Floor and side walls of a spin coater's lower housing. Datum: floor underside below the spindle axis; front −y; mm.

- Outside width 280; top z 166; rear face y 129.
- Front panel, outer face from (y −154.5, z 166) to (−210.4, 12.4). A chin with 20 mm rolled ends continues to (−176.5, 0). Both join permanently. The panel's top flange reaches back to y −137.4, its ends mitred at 45° from (x ±137, y −152.4).
- Rear panel: M4 at x ±129, z 16/83/150.
- Cover: M5 rods at x ±129, y −90/112, inside 7.94 tubes.
- Chassis, 242 wide, enters from behind and carries the weight. M4 at (±115.5, −170/98), (±55, −155/115).
- Hatch: M4 at x −57/37, y −16/66. Clear opening: 66 round on the axis, joined to 72 × 102 (corners 12) centred (−14, 33).
- Left wall: 22.3 switch hole at y −113, z 130; fan at y 61.5, z 56.5, bore 76, M4 on 71.5 square.
- Solvent splashes; 300 a year.

The chassis carries the weight, so this part only has to enclose and hold its neighbours in place. Steel DC01, 1.52 mm, does that. At 300 a year it is laser-cut and bent, with no tool of its own.

One blank gives floor, walls and flanges in six bends: two at the floor, two along the top and two at the rear. The flanges are 18 mm wide. That leaves 244 mm between the rear ones, so the 242 mm chassis passes with 1 mm each side, and there is still room for the M4 clinch nuts at x ±129.

The front stays open. The walls are cut to the slope of the front panel and the floor's front corners are rounded to follow the chin's rolled ends, so both can be welded on. The rear flanges stop 0.4 mm short of the bends at floor and top, which leaves 1.9 mm to the floor and the top flanges. At the front the top flanges are mitred, 0.3 mm clear of the front panel's flange. The top flanges have 8.1 mm holes that locate the 7.94 mm tubes. Powder coating follows after welding.

CAD program (CadQuery, mm):

```python
"""Tub. The origin lies on the bench, 15 mm below the floor's underside, so z here is the brief's z plus 15."""

import math
import cadquery as cq


def sin(angle):
    return math.sin(math.radians(angle))


def cos(angle):
    return math.cos(math.radians(angle))


def tan(angle):
    return math.tan(math.radians(angle))


def on_corners(width, depth, x=0, y=0):
    return [(x + i * width / 2, y + j * depth / 2) for j in (-1, 1) for i in (-1, 1)]


FAR = 500
CLEAR = {2: 2.4, 3: 3.4, 4: 4.5, 5: 5.5}
CLINCH_HOLE = {3: 4.2, 4: 5.4, 5: 6.4}
SHEET, BEND_R = 1.52, 1.52
BEND = SHEET + BEND_R
RELIEF_PAST, CORNER_GAP = 0.8, 0.4
WIDTH, REAR_Y, TUB_Z = 280, 129, 15
HALF = WIDTH / 2
TUB_TOP = 181
FLANGE = 18
SLOPE, FRONT_Y, FRONT_LENGTH = 20, -154.5, 163.5
CHIN_R = 20
CHIN_Y, CHIN_Z = FRONT_Y - FRONT_LENGTH * sin(SLOPE), TUB_TOP - FRONT_LENGTH * cos(SLOPE)
FLOOR_Y = CHIN_Y + (CHIN_Z - TUB_Z) / tan(SLOPE)
CREASE_Y, CREASE_Z = CHIN_Y + CHIN_R * sin(SLOPE), CHIN_Z + CHIN_R * cos(SLOPE)
CREASE_LENGTH = (CREASE_Z - TUB_Z - BEND) / sin(SLOPE)
CREASE_END_Y = CREASE_Y + CREASE_LENGTH * cos(SLOPE)
FLANGE_SCREW_X = 129
COVER_SCREWS = [(i * FLANGE_SCREW_X, y) for y in (-90, 112) for i in (-1, 1)]
GUIDE_HOLE = 8.1
REAR_SCREWS = [(i * FLANGE_SCREW_X, z) for z in (31, 98, 165) for i in (-1, 1)]
FEET = [(i * 115.5, y) for y in (-170, 98) for i in (-1, 1)]
BASE_SCREWS = on_corners(110, 270, y=-20)
ACCESS_D, ACCESS_W, ACCESS_L, ACCESS_R, ACCESS_MIDDLE = 66, 72, 102, 12, (-14, 33)  # opening under seal block and belt
HATCH_W = 106
HATCH_R = 6
HATCH_MIDDLE = (-10, 25)
HATCH_SCREWS = on_corners(HATCH_W - 2 * HATCH_R, 82, *HATCH_MIDDLE)
BUTTON_HOLE = 22.3
STOP_Y = -113
STOP_Z = 145
FAN_Y = 61.5
FAN_Z = 71.5
FAN_BORE = 76
FAN_SCREWS = on_corners(71.5, 71.5)  # 80 mm fan pattern


def front_y(z, inside=0):
    """Where the sloped front, or a plane so far inside it, passes height z."""
    return FRONT_Y + (z - TUB_TOP) * tan(SLOPE) + inside / cos(SLOPE)


TUB_MITRE_Y = FRONT_Y + BEND * tan((90 - SLOPE) / 2)
MITRE = FLANGE - BEND


def mitre(y):
    """In plan, the corners of all that lies ahead of the two mitres which start at y."""
    half = [(FAR, -FAR), (FAR, y), (HALF - BEND, y), (HALF - FLANGE - 5, y + MITRE + 5)]
    return half + [(-u, v) for u, v in reversed(half)]


def access():
    """The opening in floor and base plate through which seal block and belt come off."""
    block = (
        cq.Workplane("XY", origin=(*ACCESS_MIDDLE, TUB_Z))
        .rect(ACCESS_W, ACCESS_L)
        .extrude(SHEET)
        .edges("|Z")
        .fillet(ACCESS_R)
    )
    return cq.Workplane("XY", origin=(0, 0, TUB_Z)).circle(ACCESS_D / 2).extrude(SHEET).union(block)


lip, flat = HALF - FLANGE, HALF - BEND
low, high = TUB_Z + BEND + CORNER_GAP, TUB_TOP - BEND - CORNER_GAP

# Right half: floor, wall and top flange
tub = (
    cq.Workplane("XZ", origin=(0, REAR_Y, 0))
    .moveTo(0, TUB_Z)
    .lineTo(flat, TUB_Z)
    .tangentArcPoint((HALF, TUB_Z + BEND), relative=False)
    .lineTo(HALF, TUB_TOP - BEND)
    .tangentArcPoint((flat, TUB_TOP), relative=False)
    .lineTo(lip, TUB_TOP)
    .lineTo(lip, TUB_TOP - SHEET)
    .lineTo(flat, TUB_TOP - SHEET)
    .tangentArcPoint((HALF - SHEET, TUB_TOP - BEND), relative=False)
    .lineTo(HALF - SHEET, TUB_Z + BEND)
    .tangentArcPoint((flat, TUB_Z + SHEET), relative=False)
    .lineTo(0, TUB_Z + SHEET)
    .close()
    .extrude(REAR_Y - CHIN_Y)
)

# The wall follows the front panel and the crease of the chin
tub = tub.cut(
    cq.Workplane("YZ", origin=(lip, 0, 0))
    .polyline([
        (front_y(TUB_TOP, SHEET), TUB_TOP),
        (-FAR, TUB_TOP),
        (-FAR, TUB_Z + BEND),
        (CREASE_END_Y, TUB_Z + BEND),
        (CREASE_Y + SHEET * cos(SLOPE), CREASE_Z - SHEET * sin(SLOPE)),
    ])
    .close()
    .extrude(FLANGE)
)

# The floor follows the rounded corners of the chin
run = CHIN_R / sin(SLOPE)
reach = run - SHEET * sin(SLOPE)
corner = (
    cq.Workplane("XY", origin=(HALF - CHIN_R, FLOOR_Y + run, TUB_Z))
    .ellipse(CHIN_R - SHEET, reach)
    .extrude(BEND)
)
middle = (
    cq.Workplane("XY", origin=(-CHIN_R, FLOOR_Y + run, TUB_Z))
    .box(HALF, 2 * reach, BEND, centered=(False, True, False))
)
ahead = (
    cq.Workplane("XY", origin=(0, CREASE_END_Y - FAR, TUB_Z))
    .box(HALF, FAR, BEND, centered=False)
    .cut(corner)
    .cut(middle)
)
side = (
    cq.Workplane("XY", origin=(flat, CREASE_END_Y - FAR, TUB_Z))
    .box(BEND, FAR, BEND, centered=False)
)
tub = tub.cut(ahead).cut(side)

tub = tub.cut(
    cq.Workplane("XY", origin=(0, 0, TUB_TOP - BEND))
    .polyline(mitre(TUB_MITRE_Y + CORNER_GAP))
    .close()
    .extrude(BEND)
)

# Rear flange between two corner reliefs
tub = tub.cut(
    cq.Workplane("XY", origin=(HALF, REAR_Y, (low + high) / 2))
    .box(2 * (BEND + RELIEF_PAST), 2 * (BEND + CORNER_GAP), FAR)
)
tub = tub.union(
    cq.Workplane("XY", origin=(0, 0, low))
    .moveTo(HALF, REAR_Y - FLANGE)
    .lineTo(HALF, REAR_Y - BEND)
    .tangentArcPoint((flat, REAR_Y), relative=False)
    .lineTo(lip, REAR_Y)
    .lineTo(lip, REAR_Y - SHEET)
    .lineTo(flat, REAR_Y - SHEET)
    .tangentArcPoint((HALF - SHEET, REAR_Y - BEND), relative=False)
    .lineTo(HALF - SHEET, REAR_Y - FLANGE)
    .close()
    .extrude(high - low)
)
tub = tub.mirror("YZ", union=True)

# Screw holes in the flanges
tub = tub.cut(
    cq.Workplane("XZ", origin=(0, REAR_Y, 0))
    .pushPoints(REAR_SCREWS)
    .circle(CLINCH_HOLE[4] / 2)
    .extrude(SHEET)
)
tub = tub.cut(
    cq.Workplane("XY", origin=(0, 0, TUB_TOP))
    .pushPoints(COVER_SCREWS)
    .circle(GUIDE_HOLE / 2)
    .extrude(-SHEET)
)

# Openings in the floor
floor = cq.Workplane("XY", origin=(0, 0, TUB_Z))
tub = (
    tub.cut(access())
    .cut(floor.pushPoints(FEET + BASE_SCREWS + HATCH_SCREWS).circle(CLEAR[4] / 2).extrude(SHEET))
    .cut(floor.pushPoints(COVER_SCREWS).circle(CLEAR[5] / 2).extrude(SHEET))
)

# Stop button and fan in the left wall
stop = cq.Workplane("YZ", origin=(-HALF, STOP_Y, STOP_Z))
fan = cq.Workplane("YZ", origin=(-HALF, FAN_Y, FAN_Z))
tub = (
    tub.cut(stop.circle(BUTTON_HOLE / 2).extrude(SHEET))
    .cut(fan.circle(FAN_BORE / 2).extrude(SHEET))
    .cut(fan.pushPoints(FAN_SCREWS).circle(CLEAR[4] / 2).extrude(SHEET))
)

result = tub
```
